Inner shell of a push-pull fibre plug. z runs from its nose face to the cable, x across, y up.

- Port: a sleeve enters a 4.8 mm bore, 5.2 deep. Side catches hold at z 5.4 on faces 6.7 across; their teeth need room in to 5.3.
- Hub, 3.5 square, with a 2.5 ferrule: sprung forward to stop at z 6, slides back 2, must not turn.
- Rear body, pushed in from behind: 4.2 round from z 12, a 5.6 barb ending at z 16, then flats 4.3 across x up to a flange at z 18.2.
- Grip, one way up: bore 6.0 high, 5.9 wide (6.1 behind z 10), its corners cut 0.8 above and 0.4 below, side windows 4.1 high. Its hooks, 6.3 apart, catch at z 10. It slides back 2.0, when its front bridges (rear edge z 2.0 at rest) must stop.

Cable load at z 25.6: 50 N straight, 23 N sideways. UL 94 V-0. 200,000 a year.

The shell passes 50 N from barb to catches and has to spring open once, so I mould it in PA6 V0. Two side halves form ridges and windows. Two end cores meet at the 0.8 mm wall that stops the hub, with a 2.9 mm hole for the ferrule.

Behind the wall a 3.7 mm square pocket keys the hub. Slits above and below, from z 7.5 to the rear, let the sides spread over the barb. It then sits in two windows 3.6 mm high. The strips beside them total about 4.5 mm², so 50 N gives 11 MPa. The mouth behind is flat-sided, 4.4 mm, and keys the rear body.

Ridges from z 4.0 to 5.4 take the catches behind and the grip's bridges in front. Lugs 6.8 mm wide end at z 10 for the hooks. Two large and two small corner chamfers, 1.0 and 0.2 mm, let the grip on one way only, if its bore has the same. With 0.8 and 0.4 mm on both, upside down and with the 0.1 mm play taken up, the small ones would overlap the grip's large ones by only 0.07 mm, which a firm push can overcome; 1.0 and 0.2 mm make the overlap 0.35 mm. So I ask the grip's designer to cut the bore's corners 1.0 mm above and 0.2 mm below. Both parts must change together: in the bore's 0.4 mm corners the shell's 0.2 mm ones would have no play. The slit shell's strength under the side pull is to be tested.

CAD program (FreeCAD, mm):

```python
"""SC housing."""

import FreeCAD as App
import Part
from FreeCAD import Vector
from math import radians, tan

DRAFT = 0.5
SLOPE = tan(radians(DRAFT))
PLAY = 0.2  # between pieces that slide
BREAK = 0.2  # on edges
SC_TRAVEL = 2.0
HUB_Z = 6.0
HUB_AF = 3.5
HUB_SQUARE = 4.0
SC_SPRING_Z = HUB_Z + HUB_SQUARE
HOUSING_W, HOUSING_H, HOUSING_L, HOUSING_CORNERS = 5.7, 5.8, 18.0, (1.0, 0.2)  # the grip's bore needs the same corners
NOSE_BORE, NOSE_DEPTH, WALL_HOLE = 4.8, 5.2, 2.9
RIDGE_W, RIDGE_H, RIDGE_L, RECESS_W = 6.7, 3.9, 1.4, 5.3
LUG_W = 6.8  # wider than the ridges: the lugs give with the slit sides as the grip's hooks pass
CATCH_Z, LUG_Z = 5.4, 10.0  # rear faces of the ridge for the adapter's catch and of the lug for the grip
PRONG_W, PRONG_Z = 5.9, 12.4  # wider behind the grip's stroke
SLIT_Z, SLIT_W, SLIT_TAPER, BARB_WINDOW_L, BARB_WINDOW_H = 7.5, 3.0, 3, 2.0, 3.6
GATE_Z, GATE_RECESS_L, GATE_RECESS = 6.2, 1.6, 0.25  # keeps the gate's stub off the grip
REAR_Z = SC_SPRING_Z + SC_TRAVEL
REAR_D = 4.2
BARB_D = 5.6
BARB_END = 4.0
BARB_WINDOW_Z = REAR_Z + BARB_END - BARB_WINDOW_L
WINDOW_H = 4.1


def polygon(points):
    return Part.makePolygon(points + points[:1])


def block(width, height, length, x, y, z):
    """A box centred on x and y that starts at z."""
    return Part.makeBox(width, height, length, Vector(x - width / 2, y - height / 2, z))


def housing_section(z, width):
    """Two large and two small corners key the housing in the grip."""
    x, y = width / 2, HOUSING_H / 2
    large, small = HOUSING_CORNERS
    return Part.Face(polygon([
        Vector(-x + small, -y, z), Vector(x - small, -y, z), Vector(x, -y + small, z), Vector(x, y - large, z),
        Vector(x - large, y, z), Vector(-x + large, y, z), Vector(-x, y - large, z), Vector(-x, -y + small, z),
    ]))


def drafted_block(z, width, height, length):
    """A block that widens towards the rear and keeps its corners sharp."""
    grow = 2 * length * SLOPE
    sections = []
    for level, w, h in ((z, width, height), (z + length, width + grow, height + grow)):
        x, y = w / 2, h / 2
        sections.append(polygon([
            Vector(-x, -y, level), Vector(x, -y, level), Vector(x, y, level), Vector(-x, y, level),
        ]))
    return Part.makeLoft(sections, True, True)


def housing_nose_room():
    bore = Part.makeCone(NOSE_BORE / 2 + NOSE_DEPTH * SLOPE, NOSE_BORE / 2, NOSE_DEPTH)
    wall_hole = Part.makeCone(WALL_HOLE / 2, WALL_HOLE / 2 - SLOPE, HUB_Z - NOSE_DEPTH, Vector(0, 0, NOSE_DEPTH))
    return bore.fuse(wall_hole)


def housing_rear_room():
    """The hub's pocket, the rear body's seat and flat-sided bore, and the slit that lets the sides spring over its barb."""
    seat = REAR_Z - 2 * PLAY
    pocket = drafted_block(HUB_Z, HUB_AF + PLAY, HUB_AF + PLAY, BARB_WINDOW_Z - HUB_Z)
    seat_r = (REAR_D + PLAY / 2) / 2
    seat_l = BARB_WINDOW_Z - seat
    seat_bore = Part.makeCone(seat_r, seat_r + seat_l * SLOPE, seat_l, Vector(0, 0, seat))
    seat_bore.rotate(Vector(0, 0, 0), Vector(0, 0, 1), 90)  # puts the seam in the slit
    barb_r = (BARB_D + PLAY / 2) / 2
    barb_l = HOUSING_L - BARB_WINDOW_Z
    barb_bore = Part.makeCone(barb_r, barb_r + barb_l * SLOPE, barb_l, Vector(0, 0, BARB_WINDOW_Z)).common(
        drafted_block(BARB_WINDOW_Z, REAR_D + PLAY, HOUSING_H, barb_l)
    )
    # SLIT_W is the width at the open rear end
    slit_front = SLIT_W / 2 - (HOUSING_L - SLIT_Z) * tan(radians(SLIT_TAPER))
    y = HOUSING_H / 2
    slit = Part.Face(polygon([
        Vector(-slit_front, y, SLIT_Z), Vector(slit_front, y, SLIT_Z),
        Vector(SLIT_W / 2, y, HOUSING_L), Vector(-SLIT_W / 2, y, HOUSING_L),
    ])).extrude(Vector(0, -HOUSING_H, 0))
    front_edges = [
        e for e in slit.Edges
        if e.BoundBox.ZMax < SLIT_Z + 0.01 and e.BoundBox.YLength > 1
    ]
    slit = slit.makeFillet(SLIT_W / 4, front_edges)
    return pocket.fuse(seat_bore).fuse(barb_bore).fuse(slit)


housing = housing_section(0, HOUSING_W).extrude(Vector(0, 0, PRONG_Z))
housing = housing.makeChamfer(BREAK / 2, [e for e in housing.Edges if e.BoundBox.ZMax < 0.01])
housing = housing.fuse(housing_section(PRONG_Z, PRONG_W).extrude(Vector(0, 0, HOUSING_L - PRONG_Z)))
for width, rear in ((RIDGE_W, CATCH_Z), (LUG_W, LUG_Z)):
    housing = housing.fuse(block(width, RIDGE_H, RIDGE_L, 0, 0, rear - RIDGE_L))
housing = housing.removeSplitter()

recesses = [
    block(RIDGE_W, WINDOW_H, LUG_Z - RIDGE_L - CATCH_Z, side * (RECESS_W + RIDGE_W) / 2, 0, CATCH_Z)
    for side in (-1, 1)
]
barb_window = block(RIDGE_W, BARB_WINDOW_H, BARB_WINDOW_L, 0, 0, BARB_WINDOW_Z)
gate_recess = block(HOUSING_W, 2 * GATE_RECESS, GATE_RECESS_L, 0, -HOUSING_H / 2, GATE_Z - GATE_RECESS_L / 2)

result = housing
for room in recesses + [barb_window, gate_recess, housing_nose_room(), housing_rear_room()]:
    result = result.cut(room)
result = result.removeSplitter()
Part.show(result)
```
